- One-way valve in the wall of a pool robot's suction room: shut by suction in use, opened by the water inside when the robot is lifted out.
- Datum: centre of the opening on the wall's outer face.
- Opening Ø24 with four spokes 2.6 wide and a Ø8 hub; the hub has a Ø4 hole. The wall is 3.4 thick.
- A rib runs 15.8 below the centre, and a float stands 17 to one side.
- About 100 mm of water, 1 kPa, must open it.
- Fitted by hand from outside, without glue or tools.
- Chlorinated or salt water.
- 80,000 a year.

An umbrella valve does this in one piece: a disc that seals and a stem that holds it. EPDM stands chlorine and stays supple.

The disc is Ø30, which laps the opening by 3 mm all round and still clears the rib by 0.8 mm. It thins from 2 mm in the middle to 0.9 mm at the edge, so the edge lifts first. The water has little to push with: 1 kPa on 319 mm² of open area is 0.3 N. Under suction the spokes hold the disc up.

The stem is Ø4.3 in a Ø4 hole and so seals there too. Behind the wall it swells to Ø5.2, then tapers to a tip of Ø2.4 that starts it through the hole. The bulb is small enough to strip out of the mould.

The model, in CadQuery:

```python
"""Drain valve. An umbrella valve: the disc lies on the wall's outer face at z = 0, the stem's bulb snaps in behind the wall."""

import cadquery as cq

CHASSIS_Y = 174
ROOM_Y = 170.5
VALVE_D = 30
VALVE_STEM = 4

grip = CHASSIS_Y - ROOM_Y
valve = (
    cq.Workplane("XZ")
    .polyline([
        (0, 2), (4, 2), (VALVE_D / 2, 0.9), (VALVE_D / 2, 0), (VALVE_STEM / 2 + 0.15, 0), (VALVE_STEM / 2 + 0.15, -grip),
        (VALVE_STEM / 2 + 0.6, -grip - 0.5), (1.2, -grip - 4), (0, -grip - 4),
    ])
    .close()
    .revolve(360, (0, 0, 0), (0, 1, 0))
)

result = valve
```
